A grinding machine's table reverses when its dogs swing a lever 13° to either side. This stem joins the lever to the rotary valve spool below it, and must make both snap over, never stopping halfway.

Heights are from the underside of a bronze bush, on the valve's axis:
- Housing bore below the bush: 40 mm.
- Spool: its top lies 24.2 mm below. A slot there, 11 mm off the axis, takes a 6 x 16 mm pin standing 5 mm out, with 5° of play each way.
- Sprung ball: 10 mm, 50 to 110 N, pointing at the axis 16 mm below. Its tip moves between 16.7 and 20.2 mm from the axis.
- Bush: bore 16 mm, 12 mm long, sealed by an O-ring 12 x 2.
- Lever block: bore 14 mm, from 18.7 to 44.7 mm above, pressed on.
- Dogs push the lever 97 mm above, with 1960 N if it jams.
- 30 a year.

The snap comes from a cam on the stem's foot. Two flats, 15.9 mm from the axis and 74° apart, leave a ridge at 19.7 mm that faces the ball in mid-swing. The ball is then pressed to within 0.5 mm of its end.

The pin must cross 10° of slot before it moves the spool. So the lever comes back from 13° to 3° while the spool stands still, and the ball is almost on the ridge. Just past it, the ball throws lever and spool across together.

I turn the stem from 42CrMo4, mill the flats, then nitride and grind it, because the ball rubs over the ridge at every reversal. A 39.96 mm collar guides it in the housing and a 15.96 mm neck in the bush. The end is 14.03 mm, a press fit in the lever block.

The O-ring 12 x 2 would need a 12.7 mm groove in the neck. In a jam, that groove would see up to 1960 N x 90 mm / 201 mm³ = about 880 MPa, taking no help from the bush's mouth. Quenched and tempered 42CrMo4 yields at about 650 MPa in a 45 mm bar, so the stem could bend.

So the neck has no groove and is 15.96 mm throughout. With no help from the bush, its foot sees 1960 N x 97 mm / 399 mm³ = about 480 MPa, and the 14.03 mm end 1960 N x 78.3 mm / 271 mm³ = about 570 MPa, both below yield.

I ask the bush's designer to put the groove in the bush's bore, at half its length: 19.3 mm across and 2.8 mm wide, for an O-ring 16 x 2 in place of the 12 x 2. A 0.5 mm chamfer on the neck's upper edge lets the ring pass as the bush is put on. The throttle valve takes the same bush and O-ring, so I ask its designer to give that stem the same plain, chamfered neck.

The model, in CadQuery:

```python
"""Reversing stem, upright on the valve's axis. Heights are the machine's: the bush's underside lies at z = 688. The ball is on the -x side."""

import cadquery as cq

PLAY = 0.04  # running clearance
TIGHT = 0.02
BED_TOP = 700
LEVER_Z = 719.7
SPOOL_D = 40
STEM_D = 16
SPOOL_BUSH_Z = (688, BED_TOP)
DETENT_Z = 672
DRIVE_PIN_R = 11


def about(middle, width):
    return middle - width / 2, middle + width / 2


def stepped(start, steps, edge=0.5):
    """The profile of a shaft: (diameter, z at which it ends) for each step, with both ends chamfered."""
    profile, z = [], start
    for d, end in steps:
        profile += [(d / 2, z), (d / 2, end)]
        z = end
    first, last = profile[0][0], profile[-1][0]
    return [(0, start), (first - edge, start), (first, start + edge), *profile[1:-1], (last, z - edge), (last - edge, z), (0, z)]


CAM_R = 19.7
LEVER_HALF = 13
NECK_D, NECK_TOP, NECK_CHAMFER = STEM_D - PLAY, LEVER_Z - LEVER_HALF, 0.5
STEM = [(22, SPOOL_BUSH_Z[0]), (NECK_D, NECK_TOP), (14.03, LEVER_Z + LEVER_HALF)]  # its end is pressed into the lever block
STEM_FOOT, CAM_FLATS = DETENT_Z - 8, about(180, 74)

# the O-ring lies in the bush's bore, as a groove would weaken the neck; the chamfer lets the ring pass
profile = stepped(STEM_FOOT, [(2 * CAM_R, DETENT_Z + 8), (SPOOL_D - PLAY, SPOOL_BUSH_Z[0] - 1), *STEM])
corner = profile.index((NECK_D / 2, NECK_TOP))
profile[corner:corner + 1] = [(NECK_D / 2, NECK_TOP - NECK_CHAMFER), (NECK_D / 2 - NECK_CHAMFER, NECK_TOP)]

# the detent climbs its ridge while the spool still stands, then snaps both across
stem = (
    cq.Workplane("XZ")
    .polyline(profile)
    .close()
    .revolve(360, (0, 0, 0), (0, 1, 0))
)

flat = (
    cq.Workplane("XY")
    .box(SPOOL_D / 2, SPOOL_D, DETENT_Z + 8 - STEM_FOOT, centered=(False, True, False))
    .translate((15.9, 0, STEM_FOOT))
)
for angle in CAM_FLATS:
    stem = stem.cut(flat.rotate((0, 0, 0), (0, 0, 1), angle))

# a blind hole for the drive pin, with the drill's point
pin_d, pin_depth = 6 - TIGHT, 13
pin_hole = (
    cq.Workplane("XZ", origin=(DRIVE_PIN_R, 0, STEM_FOOT))
    .polyline([(0, 0), (pin_d / 2, 0), (pin_d / 2, pin_depth), (0, pin_depth + 0.3 * pin_d)])
    .close()
    .revolve(360, (0, 0, 0), (0, 1, 0))
)

result = stem.cut(pin_hole)
```
